Please design the fixed foot of a large robot arm. Datum: the upright turning axis and the floor plate's top, z = 0; x points forward.

- Floor plate: eight M20 threads at radius 491, 4° to each side of the four diagonals.
- Turning reducer: sits at z 285, body 356 across and reaching 20 below that face, twenty M12 on a 388 circle.
- Rear connector box: near-upright face, x −395 at its foot; four M8 at y ±188, z 48 and 164; 10 mm dowels at y ±188, z 106.
- End stop: a tray at z 208, on four M12 at radius 406, 22° and 26° to each side of the rear.
- A cable loop in conduit 55 across lies round the axis at radius 300 to 380, from z 50 up. Its fixed end is clamped by two M6 at radius 299 and 371, 110° round from x toward y.
- Guard round the loop: two halves of a sheet cone, inside radius 441 at z 116 and 394 at z 306. Each has three M6, square to the cone at z 131, at 3.6°, 73.6° and 143.6° from the front.
- Earth leads: an M8 stud near the connector box.

It carries about 1.2 t with 13 kN m of tilting. In a crash the tray takes 90 kN at one of its ends, along its curve 24° round from the rear, at z 247. The reducer's oil must drain. 400 a year.

The base must hold a reducer high above the floor, leave a ring free for cables and take a hard sideways blow at the rear. Ductile iron, sand cast round cores, gives all that in one piece.

A hollow pedestal with walls of about 17 mm carries the reducer's face and pilot. Round it runs a trough with its floor at z 20 for the cable loop. The foot spreads into four lobes, each with a pocket for two bolts, which clamp 37 mm of iron.

Two towers carry the stop tray. At 24° the blow pushes 82 kN sideways, which they share, and 37 kN forward, of which the struck tower takes about 35. Taken as a separate post, that tower sees 41 kN across its 90 mm and 35 kN across its 48 mm, each × 227 mm: 144 + 230, about 375 MPa at one corner. Common ductile iron yields at 250 to 320 MPa, so the base must be cast in EN-GJS-500-14, which yields at about 390 in this thickness. The foot's ring, which backs the tower up to z 145, is left out of this sum and gives the margin.

Only four round pads under the bolts are milled, and the rest of the sole stands 3 mm clear, so the base can't rock on its middle. The box's screw and dowel holes, the guard's screw holes, the anchor holes and the oil drain are drilled in a jig.

CAD program (build123d, mm):

```python
"""Base."""

import functools
import math
from collections import namedtuple
from build123d import *

Bore = namedtuple("Bore", "name floor d high raw fit hidden spots", defaults=(0, False, False, ((0, 0),)))
Pad = namedtuple("Pad", "name floor length width high spots", defaults=(((0, 0),),))
Track = namedtuple("Track", "name floor sizes high around", defaults=(0,))
Holes = namedtuple("Holes", "name face spots d depth kind sink pitch point", defaults=("drill", None, None, 140))
Keyseat = namedtuple("Keyseat", "name floor ends width high")
Groove = namedtuple("Groove", "name floor d high spots")
Cone = namedtuple("Cone", "name face d wider")
Reducer = namedtuple("Reducer", "carrier body flange front back length case_circle case_count case_screw out_circle out_screw centre")
WAYS = {"+X": ((0, 1, 0), (1, 0, 0)), "-X": ((0, 1, 0), (-1, 0, 0)), "+Y": ((1, 0, 0), (0, 1, 0)),
        "-Y": ((1, 0, 0), (0, -1, 0)), "+Z": ((1, 0, 0), (0, 0, 1)), "-Z": ((1, 0, 0), (0, 0, -1))}


def side(way, x=0.0, y=0.0, z=0.0):
    """The plane through a point that faces one way."""
    return Plane((x, y, z), *WAYS[way])


def spot(plane, at):
    """The plane, moved to one of its own points."""
    return Plane(plane.from_local_coords(at), plane.x_dir, plane.z_dir)


def polar(radius, angle):
    return radius * math.cos(math.radians(angle)), radius * math.sin(math.radians(angle))


def ring(circle, count, start=0.0):
    """Places on a bolt circle."""
    return [polar(circle / 2, start + 360 * k / count) for k in range(count)]


def grid(along, across):
    """The four corners of a rectangular pattern."""
    return [(i * along / 2, j * across / 2) for i, j in ((1, 1), (-1, 1), (-1, -1), (1, -1))]


def pair(pitch):
    return [(-pitch / 2, 0), (pitch / 2, 0)]


CENTRE = [(0, 0)]
PITCH = {3: 0.5, 4: 0.7, 5: 0.8, 6: 1, 8: 1.25, 10: 1.5, 12: 1.75, 14: 2, 16: 2, 20: 2.5, 24: 3}
CLEAR = {3: 3.4, 4: 4.5, 5: 5.5, 6: 6.6, 8: 9, 10: 11, 12: 13.5, 16: 17.5, 20: 22}
HSS_POINT = 118
CUTTER_R = 10  # inside corners of milled pads
DRAFT = 1.5
STOCK = 4
FIXTURE_D = 6.6  # holes by which the large castings are screwed to the machine's table
LEAD_IN = 0.5
MAIN_GEAR = Reducer(320, 356, 420, 75, 110, 130, 388, 20, 12, 280, 16, 52)
CARRIER_WALL = 40  # between a main reducer's carrier and its motor


def case_bolts(gear):
    return ring(gear.case_circle, gear.case_count, 180 / gear.case_count)


def drain_holes(seat):
    return [Holes("oil drain", seat, CENTRE, 16, 13, "tap", pitch=1.5), Holes("oil way", seat, CENTRE, 8, 46, point=HSS_POINT)]


CLAMP_PITCH = 72
FOOT_R, FOOT_LOBE, FOOT_H, FOOT_EDGE_H, FOOT_BLEND = 548, 13, 115, 58, 20
FOOT_RING_R, FOOT_FLOOR, FOOT_BACK, FOOT_SOLE, TROUGH_R = (418, 452), 20, -395, 3, 36
FOOT_FLAT = polar(FOOT_R, 45 - FOOT_LOBE)[0]
SOLE_PADS = ring(2 * 445, 4, 45)
POCKET_R, POCKET_W, POCKET_FLOOR = (460, 520), 146, 37
ANCHORS = [polar(491, a + b) for a in (45, 135, 225, 315) for b in (-4, 4)]
DECK_Z = 435  # the face of the motor that turns the arm, above the reducer
A1_CARRIER_Z = DECK_Z - CARRIER_WALL
PEDESTAL_Z, PEDESTAL_R = A1_CARRIER_Z - MAIN_GEAR.back, 212
BOX_BOLTS, BOX_DOWELS = [(y, z) for y in (-188, 188) for z in (48, 164)], [(y, 106) for y in (-188, 188)]
TOWERS, TOWER_SIZE, TOWER_TOP = [(-374, y) for y in (-173, 173)], (46, 80), 208
SLIDER_R = 406
TOWER_BOLTS = [polar(SLIDER_R, 180 + k * a) for k in (-1, 1) for a in (22, 26)]
BASE_DRAIN, BASE_EARTH = side("+Y", 0, PEDESTAL_R + 1, PEDESTAL_Z - 25), side("+Z", -310, -50, FOOT_FLOOR - 1)
BASE_CLAMP = (335, 110)  # radius and angle of the cable loop's fixed end
GUARD_Z = (116, 306)
GUARD_R = (441, 394)
GUARD_SLOPE = math.degrees(math.atan2(GUARD_R[0] - GUARD_R[1], GUARD_Z[1] - GUARD_Z[0]))
GUARD_LIP = 145
GUARD_SCREW_Z = 131
GUARD_HALVES = (73.6, -73.6)
GUARD_SCREWS = (-70, 0, 70)


def guard_radius(z):
    return GUARD_R[0] - (z - GUARD_Z[0]) * math.tan(math.radians(GUARD_SLOPE))


def guard_seats(middles):
    return [Plane((*polar(guard_radius(GUARD_SCREW_Z), a + b), GUARD_SCREW_Z), z_dir=(*polar(1, a + b), math.tan(math.radians(GUARD_SLOPE))))
            for a in middles for b in GUARD_SCREWS]


GUARD_SEATS = guard_seats(GUARD_HALVES)
BASE_CUTS = [
    Bore("sole pads", side("-Z"), 172, STOCK, spots=SOLE_PADS),
    Bore("reducer face", side("+Z", z=PEDESTAL_Z), 2 * PEDESTAL_R + 10, STOCK, 330),
    Bore("reducer pilot", side("+Z", z=PEDESTAL_Z - 22), MAIN_GEAR.body, 22, MAIN_GEAR.body - 12, True),
    Pad("gate", side("+Z", 0, FOOT_FLAT + 11, 1), 100, 26, 44),
    Bore("anchor spot faces", side("+Z", z=POCKET_FLOOR), 48, STOCK, spots=ANCHORS),
    Holes("reducer screws", side("+Z", z=PEDESTAL_Z), case_bolts(MAIN_GEAR), 12, 24, "tap"),
    Pad("towers", side("+Z", z=TOWER_TOP), TOWER_SIZE[0] + 4, TOWER_SIZE[1] + 4, STOCK, TOWERS),
    Holes("stop tray", side("+Z", z=TOWER_TOP), TOWER_BOLTS, 12, 28, "tap"),
    Bore("earth face", BASE_EARTH, 30, 1), Holes("earth stud", BASE_EARTH, CENTRE, 8, 11.5, "tap"),
    Holes("conduit clamp", side("+Z", z=FOOT_FLOOR), [polar(BASE_CLAMP[0] + u, BASE_CLAMP[1]) for u, _ in pair(CLAMP_PITCH)], 6, 13, "tap")]
BASE_BACK = Plane(Pos(FOOT_BACK, 0, 0) * Rot(0, DRAFT, 0) * Plane((0, 0, 0), (0, -1, 0), (-1, 0, 0)).location)
BASE_FIXTURE = [Holes("fixture", side("+Z", z=FOOT_FLOOR), ring(560, 6, 30), FIXTURE_D, FOOT_FLOOR)]
BASE_JIG = [Holes("anchor bolts", side("+Z", z=POCKET_FLOOR + 2), ANCHORS, CLEAR[20], POCKET_FLOOR + 8), Holes("connector box", BASE_BACK, BOX_BOLTS, 8, 15, "tap"),
            Holes("box dowels", BASE_BACK, BOX_DOWELS, 10, 14, "ream", point=HSS_POINT), *[Holes("guard", seat, CENTRE, 6, 9, "tap") for seat in GUARD_SEATS],
            *drain_holes(BASE_DRAIN)]


def outline(corners, plane=Plane.XY):
    """A flat face through corners (x, y) or (x, y, radius)."""
    points, runs = [Vector(*c[:2]) for c in corners], []
    for k, (at, corner) in enumerate(zip(points, corners)):
        back, ahead = (points[k - 1] - at).normalized(), (points[(k + 1) % len(points)] - at).normalized()
        radius, half = sum(corner[2:]), math.radians(back.get_angle(ahead)) / 2
        runs.append([at + back * (radius / math.tan(half)), at + (back + ahead).normalized() * (radius / math.sin(half) - radius),
                     at + ahead * (radius / math.tan(half))] if radius else [at])
    edges = []
    for run, following in zip(runs, runs[1:] + runs[:1]):
        edges += [Edge.make_three_point_arc(*run)] if len(run) > 1 else []
        edges.append(Edge.make_line(run[-1], following[0]))
    face = Face(Wire(edges))
    return plane * (face if face.normal_at().Z > 0 else -face)


def oblong(length, width, radius, plane=Plane.XY):
    return outline([(x, y, radius) for x, y in grid(length, width)], plane)


def bow(radii, angle, past, corner=0):
    """A piece of a ring about the origin; its ends lie parallel to the radii at that angle to either side of x, and so far past them."""
    inner, outer = ([polar(r, k * (angle + math.degrees(math.asin(past / r)))) for k in (-1, 0, 1)] for r in radii)
    face = Face(Wire([Edge.make_three_point_arc(*outer), Edge.make_line(outer[2], inner[2]), Edge.make_three_point_arc(*inner[::-1]), Edge.make_line(inner[0], outer[0])]))
    return face.fillet_2d(corner, face.vertices()) if corner else face


def revolved(profile, plane=Plane.XY):
    """A profile of (radius, height) corners, turned about the plane's normal."""
    return plane * Solid.revolve(outline(profile, Plane.XZ), 360, Axis.Z)


def rod(d, length, plane=Plane.XY):
    return Solid.make_cylinder(d / 2, length, plane)


def taper(height):
    return abs(height) * math.tan(math.radians(DRAFT))


def boss(radius, height, plane, edge=4):
    """A drafted round boss that stands on the parting; radius at its top."""
    return revolved([(0, 0), (radius + taper(height), 0), (radius, height, edge), (0, height)], plane)


def drafted(face, heights, edge=0):
    """A face on the parting, drawn with draft to each of the heights along its normal."""
    with BuildPart() as part:
        for height in heights:
            extrude(face if height > 0 else -face, abs(height), taper=DRAFT)
        if edge:
            ends = [f for f in part.faces().filter_by(Plane(face)) if abs(Plane(face).to_local_coords(f.center()).Z) > 1]
            fillet([e for f in ends for e in f.edges()], edge)
    return part.part


def drill_depth(holes):
    """The full diameter's depth: taps and the mill's reamers need room beneath them."""
    pitch = holes.pitch or PITCH.get(holes.d, 0)
    return holes.depth + {"drill": 0, "tap": 2 * pitch, "ream": 0 if holes.point == HSS_POINT else 1}[holes.kind]


def drill_size(holes):
    pitch = holes.pitch or PITCH.get(holes.d, 0)
    return round(holes.d - {"drill": 0, "tap": pitch, "ream": 0.2}[holes.kind], 2)


def swept(cut):
    """The solids that one machined feature takes away."""
    if isinstance(cut, Bore):
        r, lead = cut.d / 2, LEAD_IN * (cut.fit and not cut.hidden)
        mouth = [(r, cut.high - lead), (r + lead, cut.high)] if lead else []
        shape = revolved([(0, 0), (r, 0), *mouth, (r + lead, cut.high + 0.5), (0, cut.high + 0.5)])
        return [spot(cut.floor, at) * shape for at in cut.spots]
    if isinstance(cut, Cone):
        deep = cut.wider / math.tan(math.radians(30))
        return [revolved([(0, -deep), ((cut.d - cut.wider) / 2, -deep), ((cut.d + cut.wider) / 2, 0), (0, 0)], cut.face)]
    if isinstance(cut, Groove):
        return [rod(cut.d, cut.high, spot(cut.floor, at)) for at in cut.spots]
    if isinstance(cut, Keyseat):
        (u, v), (_, w) = cut.ends
        face = oblong(cut.width, abs(w - v) + cut.width, cut.width / 2 - 0.01, spot(cut.floor, (u, (v + w) / 2)))
        return [Solid.extrude(face, cut.floor.z_dir * (cut.high + 0.5))]
    if isinstance(cut, Pad):
        return [Solid.extrude(oblong(cut.length, cut.width, CUTTER_R, spot(cut.floor, at)), cut.floor.z_dir * (cut.high + 0.5)) for at in cut.spots]
    if isinstance(cut, Track):
        return [cut.floor * Solid.extrude(bow(*cut.sizes, CUTTER_R), (0, 0, cut.high + 0.5))]
    r, deep = drill_size(cut) / 2, drill_depth(cut)
    profile = [(0, -deep - r / math.tan(math.radians(cut.point / 2))), (r, -deep)]
    if cut.kind != "drill":
        profile += [(r, -cut.depth)] * (deep > cut.depth) + [(cut.d / 2, -cut.depth)]
    if cut.sink:
        profile += [(cut.d / 2, -cut.sink[1]), (cut.sink[0] / 2, -cut.sink[1])]
    shape = revolved(profile + [(profile[-1][0], 1), (0, 1)])
    return [spot(cut.face, at) * shape for at in cut.spots]


def machine(cuts):
    """Takes the machined features off the part that is being built."""
    if cuts:
        add([solid for cut in cuts for solid in swept(cut)], mode=Mode.SUBTRACT, clean=False)


@functools.cache
def base_outside():
    """The foot with four lobes, the trough for the cable loop, and the pedestal."""
    inner, outer = FOOT_RING_R
    top, seat = PEDESTAL_Z + STOCK, MAIN_GEAR.body / 2 - STOCK
    with BuildPart() as part:
        add(revolved([(0, FOOT_SOLE), (FOOT_R + 20, FOOT_SOLE), (FOOT_R + 20, FOOT_EDGE_H - 25), (outer + 12, FOOT_H, 25), (guard_radius(FOOT_H), FOOT_H),
                      (guard_radius(GUARD_LIP), GUARD_LIP, 3), (inner + 3, GUARD_LIP, 3), (inner, FOOT_FLOOR, TROUGH_R), (PEDESTAL_R + 8, FOOT_FLOOR, TROUGH_R),
                      (PEDESTAL_R, top), (seat, top), (seat - 1, PEDESTAL_Z - 28, 4), (0, PEDESTAL_Z - 28)]))
        lobes = [(*polar(FOOT_R, a + b), 90) for a in (45, 135, 225, 315) for b in (-FOOT_LOBE, FOOT_LOBE)]
        extrude(outline(lobes, side("+Z", z=FOOT_SOLE)), top + 10, taper=3, mode=Mode.INTERSECT)
        flanks = [f for f in part.faces() if f.bounding_box().min.Z < FOOT_SOLE + 1 < f.bounding_box().max.Z]
        fillet([e for f in flanks for e in f.edges() if e.bounding_box().min.Z > FOOT_SOLE + 1], FOOT_BLEND)
        for angle in (45, 135, 225, 315):
            floor = Plane(Rot(0, 0, angle) * Pos(sum(POCKET_R) / 2, 0, POCKET_FLOOR + 2))
            size = POCKET_R[1] - POCKET_R[0]
            loft([oblong(size, POCKET_W, 20, floor), oblong(size + 6, POCKET_W + 36, 24, floor.offset(FOOT_H - POCKET_FLOOR))], mode=Mode.SUBTRACT)
        add([boss(80, FOOT_SOLE + STOCK, side("-Z", x, y, FOOT_SOLE), 2) for x, y in SOLE_PADS])
        extrude(oblong(80, 336, 0, side("+Z", FOOT_BACK, 0, FOOT_FLOOR)), GUARD_LIP, taper=-3, mode=Mode.SUBTRACT)
        for x, y in TOWERS:
            extrude(oblong(*TOWER_SIZE, 4, side("-Z", x, y, TOWER_TOP + STOCK)), TOWER_TOP + STOCK - FOOT_SOLE - 2, taper=-DRAFT)
        extrude(oblong(1000, 1000, 0, BASE_BACK), 200, mode=Mode.SUBTRACT)
    return part.part


def base_core():
    """The pedestal's hollow, and a pocket under the foot on each side of a front lobe and ahead of each rear one."""
    with BuildPart() as part:
        for angle, k in ((45, 1), (45, -1), (135, -1), (225, 1), (315, 1), (315, -1)):
            corners = [(*polar(r, angle + k * a), 10) for r, a in ((436, 12), (522, 12), (466, 29), (436, 29))]
            add(drafted(outline(corners[::k], side("+Z", z=FOOT_SOLE)), (FOOT_H - 20, -45)))
        add(revolved([(0, -80), (FOOT_R, -80), (FOOT_R, 28), (FOOT_RING_R[1], FOOT_H - 12), (0, FOOT_H - 12)]), mode=Mode.INTERSECT)
        add(revolved([(0, PEDESTAL_Z - 44), (172, PEDESTAL_Z - 44, 20), (198, 180, 30), (202, 35, 40), (221, FOOT_SOLE), (217, -70), (0, -70)]))
    return part.part


with BuildPart() as part:
    add(base_outside())
    add(base_core(), mode=Mode.SUBTRACT)
    machine(BASE_FIXTURE + BASE_CUTS + BASE_JIG)

result = part.part
```
